- Wheel body for a field robot's swivel castor, with rim and bearing seats.
- Datum: the wheel's middle plane and axis.
- Tyre: pneumatic, 200 x 50, with beads that don't stretch. Bead seat 94 mm, 30 mm between the flanges, flanges 106 mm across. It must go on by hand.
- Inner tube: its bent valve, 6 mm thick at the stem, must be reachable from the side.
- Bearings: two of 12 x 28 x 8, with a 14 mm spacer between their inner rings.
- Yoke: cheeks 58 mm apart.
- Load: 200 N at rest, 1 kN over an edge.
- Mud, dew and dust.
- 20 a year.

The rim is one piece, so getting the tyre on decides its section. With one side of the bead on its seat, the other would have to pass the flange at 47 + 53 = 100 mm, and the bead measures 94. A well of 80 mm diameter, 14 mm wide, brings this down to 40 + 53 = 93 mm, so the bead slips over.

At this number the hub is turned from 6061-T6, with rim and bearing seats true to each other. The hub is 36 mm wide over its 3 mm flanges. Each 27.98 mm seat is 8 mm deep and ends at a shoulder, 14 mm from the other.

A 5 mm web joins the 38 mm boss to the rim and is milled from both sides. Of its five 16 mm holes, one meets the radial 8.5 mm valve hole, so the bent stem comes out sideways within reach of a pump. The hub is anodised, with the bearing seats masked.

The part in FreeCAD (millimetres):

```python
"""Castor hub."""

import math

import FreeCAD as App
import Part
from FreeCAD import Vector

RING_GRIP = 0.02  # a seat in aluminium is this much under its bearing
EDGE = 0.5  # lead-in chamfer
VALVE_HOLE = 8.5
SPACER_L = 14
CASTOR_RIM, CASTOR_FLANGE, CASTOR_HUB_W, CASTOR_LIP, CASTOR_WELL, CASTOR_WELL_W = 94, 106, 36, 3, 80, 14  # rim for a 50-94 tyre
CASTOR_BOSS, CASTOR_BOSS_W, CASTOR_WEB, CASTOR_RIM_T, CASTOR_HOLE, CASTOR_HOLE_R = 38, 30, 5, 3.5, 16, 28
UP = Vector(0, 0, 1)
FAR = Vector(0, 1, 0)


def turned(*corners):
    """Revolves the half section (radius, z) about Z."""
    points = [Vector(u, 0, v) for u, v in corners]
    face = Part.Face(Part.makePolygon(points + points[:1]))
    return face.revolve(Vector(0, 0, 0), UP, 360)


def on_circle(radius, count, z, start=0):
    angles = [math.radians(start + 360 * k / count) for k in range(count)]
    return [Vector(radius * math.cos(a), radius * math.sin(a), z) for a in angles]


CASTOR_HOLES = on_circle(CASTOR_HOLE_R, 5, -CASTOR_WEB / 2, start=18)

w, r, seat, web, hub_r, hub_w = (size / 2 for size in (CASTOR_HUB_W, CASTOR_RIM, SPACER_L, CASTOR_WEB, CASTOR_BOSS, CASTOR_BOSS_W))
well, well_w, flange, t = CASTOR_WELL / 2, CASTOR_WELL_W / 2, CASTOR_FLANGE / 2, CASTOR_RIM_T
bore = (28 - RING_GRIP) / 2  # 6001
half = [(12, seat), (bore, seat), (bore, hub_w - EDGE), (bore + EDGE, hub_w), (hub_r, hub_w), (hub_r, web), (well - t, web),
        (well - t, well_w + t), (r - t, well_w + t), (r - t, w),
        (flange, w), (flange, w - CASTOR_LIP), (r, w - CASTOR_LIP), (r, well_w), (well, well_w)]

hub = turned(*half, *[(u, -v) for u, v in reversed(half)])
hub = hub.cut([Part.makeCylinder(CASTOR_HOLE / 2, CASTOR_WEB, place, UP) for place in CASTOR_HOLES])
# the valve hole runs from a web hole out through the well
hub = hub.cut(Part.makeCylinder(VALVE_HOLE / 2, well - CASTOR_HOLE_R + 1, Vector(0, CASTOR_HOLE_R, 0), FAR))

result = hub
Part.show(result)
```
